A battery clamp holds its bare starter cable, 10 to 70 mm² of fine copper strands, between a fixed pad and this loose part, which two screws press down. Measured from the pad's top face and the midpoint between the screws, the M6 screws stand 9.25 mm to either side, across the cable. Each has a 90° cone under its head, widening from 6 to 10 mm, and pulls 2.3 kN. The pad is 32.5 x 12.5 mm, with a groove along the cable, 1.3 mm deep at 5.5 mm radius in the middle and 1.7 mm deep at its ends. With no cable the space left must be under 10 mm². A ring wall stands 9 mm from the midpoint at the cable's end, and the part must lift past it. Acid mist is always present; 300,000 are made a year.

This is a short beam: the screws pull its ends down while the strands push up in the middle. With the strands about 8 mm wide, the moment is 2.3 kN x 7.25 mm = 16.7 N m.

I forge it in brass CW617N and tin it. It is 33.5 x 13.5 mm, which covers the pad and leaves over 2 mm to the ring wall. The ears are 5 mm thick. A rib 2.2 mm high along the cable raises the middle section to about 77 mm³, so the stress is 217 MPa; without the rib it would be over 400. Even 217 MPa is just past the brass's lowest yield, about 200 MPa, so the screw torque must not be raised.

The groove is only 0.5 mm deep over its waist, which shuts the channel to about 8 mm², and 1.7 mm at the mouths. The 6.6 mm holes open to 8 mm at 90°, so the screw cones centre the part and let it rock on uneven strands.

The part in FreeCAD (millimetres):

```python
"""Saddle."""

import math

import FreeCAD as App
import Part
from FreeCAD import Vector

DRAFT = 2
EDGE_R = 0.5
PAD_W = 12.5
SADDLE_L, SADDLE_W, SADDLE_T = 33.5, 13.5, 5
RIB_W, RIB_H, RIB_FLANK, RIB_R, RIB_ROOT_R = 8.5, 2.2, 45, 0.8, 2
HOLLOW_R, HOLLOW_DEPTH = 3.5, 0.3
SADDLE_HOLE_D, SEAT_D = 6.6, 8  # 90 degree seat for the screw's cone
SCREW_SPACING = 18.5
SCREW_YS = (-SCREW_SPACING / 2, SCREW_SPACING / 2)
GROOVE_R, MOUTH_DEPTH, LIP_R = 5.5, 1.7, 1
SADDLE_GROOVE = 0.5
WAIST_L, FLARE_L, FLARE_R = 8.5, 1.5, 1.5


def arc_points(u, v, radius, start, end):
    """Start, middle and end of an arc about (u, v), with angles in radians from +v towards +u."""
    return [(u + radius * math.sin(a), v + radius * math.cos(a)) for a in (start, (start + end) / 2, end)]


def mirrored(steps):
    """The corners and arcs of the other half of an outline, in running order."""
    return [[(-u, v) for u, v in reversed(step)] for step in reversed(steps)]


def outline_face(steps):
    """A face in XY round corners (one point) and arcs (three points), joined by straight lines."""
    steps = [[Vector(u, v, 0) for u, v in step] for step in steps]
    edges = []
    for step, following in zip(steps, steps[1:] + steps[:1]):
        if len(step) == 3:
            edges.append(Part.Arc(*step).toShape())
        if (following[0] - step[-1]).Length > 1e-6:
            edges.append(Part.LineSegment(step[-1], following[0]).toShape())
    return Part.Face(Part.Wire(edges))


def groove_feature(depth):
    """The room of a groove along X, sunk into the plane z = 0: a shallow waist between two mouths."""
    mouth = GROOVE_R + MOUTH_DEPTH - depth
    turn = math.atan2(mouth - GROOVE_R, FLARE_L)
    setback = FLARE_R * math.tan(turn / 2)
    half = [
        [(PAD_W, 0)],
        [(PAD_W, mouth)],
        arc_points(WAIST_L / 2 + FLARE_L + setback, mouth - FLARE_R, FLARE_R, 0, -turn),
        arc_points(WAIST_L / 2 - setback, GROOVE_R + FLARE_R, FLARE_R, math.pi - turn, math.pi),
    ]
    section = outline_face(half + mirrored(half))
    groove = section.revolve(Vector(0, 0, 0), Vector(1, 0, 0), 360)
    return groove.translated(Vector(0, 0, GROOVE_R - depth))


def ribbed_bar():
    """The saddle's section, with its rib and hollow, drawn out along X."""
    flank = math.radians(RIB_FLANK)
    top = SADDLE_T + RIB_H
    top_w = RIB_W - 2 * RIB_H / math.tan(flank)
    hollow_z = top - HOLLOW_DEPTH + HOLLOW_R
    inner_y = math.sqrt((HOLLOW_R + RIB_R) ** 2 - (hollow_z - top + RIB_R) ** 2)
    inner_arc = arc_points(inner_y, top - RIB_R, RIB_R, 0, -math.asin(inner_y / (HOLLOW_R + RIB_R)))
    half = [
        [(SADDLE_L, 0)],
        [(SADDLE_L, SADDLE_T)],
        arc_points(RIB_W / 2 + RIB_ROOT_R * math.tan(flank / 2), SADDLE_T + RIB_ROOT_R,
                   RIB_ROOT_R, math.pi, math.pi + flank),
        arc_points(top_w / 2 - RIB_R * math.tan(flank / 2), top - RIB_R, RIB_R, flank, 0),
        inner_arc,
    ]
    hollow_y, hollow_end_z = inner_arc[2]
    hollow = [(hollow_y, hollow_end_z), (0, top - HOLLOW_DEPTH), (-hollow_y, hollow_end_z)]

    section = outline_face(half + [hollow] + mirrored(half))
    # from XY to YZ
    section.Placement = App.Placement(Vector(-SADDLE_W, 0, 0), App.Rotation(Vector(1, 1, 1), 120))
    return section.extrude(Vector(2 * SADDLE_W, 0, 0))


def drafted_slot():
    """The saddle's outline, drawn up with draft."""
    height = 2 * SADDLE_T
    r = SADDLE_W / 2
    top_r = r - height * math.tan(math.radians(DRAFT))
    y = (SADDLE_L - SADDLE_W) / 2
    section = Part.Face(Part.makePolygon([
        Vector(-r, y, 0), Vector(r, y, 0), Vector(top_r, y, height), Vector(-top_r, y, height), Vector(-r, y, 0),
    ]))
    middle = section.extrude(Vector(0, -2 * y, 0))
    end = Part.makeCone(r, top_r, height, Vector(0, y, 0), Vector(0, 0, 1), 180)
    other_end = end.rotated(Vector(0, 0, 0), Vector(0, 0, 1), 180)
    return middle.multiFuse([end, other_end]).removeSplitter()


def saddle_form():
    """The saddle without its holes."""
    form = ribbed_bar().common(drafted_slot()).removeSplitter()
    groove = groove_feature(SADDLE_GROOVE).rotated(Vector(0, 0, 0), Vector(1, 0, 0), 180)
    form = form.cut(groove).removeSplitter()

    # the groove's lips on the underside
    lips = [e for e in form.Edges if abs(e.CenterOfMass.z) < 0.01 and abs(e.CenterOfMass.y) < GROOVE_R]
    form = form.makeFillet(LIP_R, lips)

    # the end arcs below and above; the fillets run on along the tangent edges all the way round
    end_y = -(SADDLE_L - SADDLE_W) / 2
    arcs = [e for e in form.Edges if e.CenterOfMass.y < end_y - 1]
    return form.makeFillet(EDGE_R, arcs)


saddle = saddle_form()
for y in SCREW_YS:
    hole = Part.makeCylinder(SADDLE_HOLE_D / 2, SADDLE_T + 1, Vector(0, y, -1))
    seat = Part.makeCone(0, SEAT_D / 2, SEAT_D / 2, Vector(0, y, SADDLE_T - SEAT_D / 2))
    saddle = saddle.cut(hole).cut(seat)

result = saddle
Part.show(result)
```
